I need the reduction gear for a small solar toy's gearbox. Three of them work in series, each stepping down 4:1, and I want one shape for all three places: 900,000 a year.

Teeth are module 0.4, 20° pressure angle. Shaft centres are 10 mm apart. The first gear is driven by an 8-tooth pinion at 9.6 mm, shift +0.3. The last drives 40-tooth gears, shift −0.3, face 1.4 mm. Successive large wheels lie 2.0 mm apart along the axis, with a 0.6 mm gap between their faces. Two places have a fixed 1.8 mm round steel shaft. The third has a turning hexagon shaft, 1.6 mm across flats, on which the gear must run loose. Stops locate the gear at both ends.

The fastest turns at 2,500 rpm; the slowest sees about 2 N on a pinion tooth. It runs dry, with no grease.

The 4:1 step on 10 mm centres gives 40 and 10 teeth. Dry running on steel points to acetal, and at this volume it is moulded.

The wheel is 1.4 mm thick. The pinion is 2.5 mm long: it crosses the 0.6 mm gap and the next wheel's 1.4 mm face, with 0.5 mm over. A shift of +0.3 on the pinion reduces undercut and leaves 0.67 mm of wall between bore and tooth root; −0.3 on the wheel keeps the centres at 10 mm. With 2 N on 1.4 mm of face and a form factor of 0.3, a tooth sees 2 / (1.4 × 0.4 × 0.3) = 12 MPa.

One 1.9 mm bore suits all three places. It has 0.1 mm of play on the round shafts, and it clears the hexagon's corners, which measure 1.85 mm.

Both end faces run against stops, so the gate's stub must not stand proud. It sits in a ring-shaped recess 0.5 mm deep in the wheel's face. Wheel, pinion and bore all form in one mould half, which keeps them concentric.

The part in build123d (millimetres):

```python
"""Compound gear."""

import functools
import math
from build123d import *

def polar(length, angle, start=(0, 0)):
    return start[0] + length * math.cos(math.radians(angle)), start[1] + length * math.sin(math.radians(angle))


DRAFT = 1
LEAD_IN = 0.3
MODULE = 0.4
WHEEL_TEETH = 40
PINION_TEETH = 10
PRESSURE_ANGLE, SHIFT, BACKLASH = 20, 0.3, 0.08
ADDENDUM = 1
DEDENDUM = 1.25
WHEEL_FACE = 1.4
PINION_FACE = 2.5
GEAR_PLAY = 0.1
WEB_RADII, WEB_DEPTH = (4.2, 6.6), 0.5  # the gate's stub lies in this recess, below the running face
ROUND_D = 1.8
GEAR_BORE = ROUND_D + GEAR_PLAY


def loop(points, rounds):
    """A closed wire through points in space, each corner rounded over its length."""
    points, count, sides = [Vector(*p) for p in points], len(points), []
    for k in range(count):
        way, first, last = points[(k + 1) % count] - points[k], rounds[k], rounds[(k + 1) % count]
        share = 1 / max(way.length, (first + last) / 0.95)
        sides.append((points[k] + way * first * share, points[k] + way * (1 - last * share)))
    edges = []
    for k in range(count):
        edges += [Edge.make_bezier(sides[k - 1][1], points[k], sides[k][0])] if rounds[k] else []
        edges.append(Edge.make_line(*sides[k]))
    return Wire(edges)


def outline(points, plane=Plane.XY):
    """A face from points (x, y) or (x, y, length of the rounding)."""
    return plane * Face(loop([p[:2] for p in points], [p[2] if len(p) > 2 else 0 for p in points]))


def pillar(at, d, z0, z1, draft=DRAFT):
    """A round feature of diameter d at z0, narrowing toward z1 by the draft."""
    plane, height = Plane((*at, z0), x_dir=(1, 0, 0), z_dir=(0, 0, z1 - z0)), abs(z1 - z0)
    if not draft:
        return Solid.make_cylinder(d / 2, height, plane)
    return Solid.make_cone(d / 2, d / 2 - height * math.tan(math.radians(draft)), height, plane)


def bore(at, d, mouth, end, lead_in=LEAD_IN / 2):
    """A straight hole with a lead-in at its mouth."""
    return pillar(at, d, mouth, end, 0).fuse(pillar(at, d + 2 * lead_in, mouth, mouth + math.copysign(lead_in, end - mouth), 45))


@functools.cache
def teeth(count, module, shift, addendum=ADDENDUM):
    """Involute teeth, the first on +x."""
    pitch, pressure = module * count / 2, math.radians(PRESSURE_ANGLE)
    base, tip, root = pitch * math.cos(pressure), pitch + module * (addendum + shift), pitch - module * (DEDENDUM - shift)
    thickness = module * (math.pi / 2 + 2 * shift * math.tan(pressure)) - BACKLASH / 2

    def half_angle(r):
        roll = math.acos(base / max(r, base))
        return math.degrees(thickness / 2 / pitch + math.tan(pressure) - pressure - math.tan(roll) + roll)

    foot = max(base, root + module / 4)
    flank, step, edges = (foot, (foot + tip) / 2, tip), 360 / count, []
    for angle in (step * k for k in range(count)):
        rising, falling = ([polar(r, angle + side * half_angle(r)) for r in flank] for side in (-1, 1))
        floor = polar(root, angle + step / 2)
        edges += [Edge.make_three_point_arc(*rising), Edge.make_line(rising[2], falling[2]), Edge.make_three_point_arc(*falling[::-1]),
                  Edge.make_three_point_arc(falling[0], floor, polar(foot, angle + step - half_angle(foot)))]
    return Face(Wire(edges))


def web_recess():
    inner, outer = WEB_RADII
    floor = WHEEL_FACE - WEB_DEPTH
    return Solid.revolve(outline([(inner, WHEEL_FACE), (inner + WEB_DEPTH / 2, floor), (outer - WEB_DEPTH / 2, floor), (outer, WHEEL_FACE)], Plane.XZ), 360, Axis.Z)


with BuildPart() as gear:
    extrude(teeth(WHEEL_TEETH, MODULE, -SHIFT), WHEEL_FACE)
    extrude(teeth(PINION_TEETH, MODULE, SHIFT), -PINION_FACE)
    add([bore((0, 0), GEAR_BORE, -PINION_FACE, WHEEL_FACE), web_recess()], mode=Mode.SUBTRACT)

result = gear.part
```
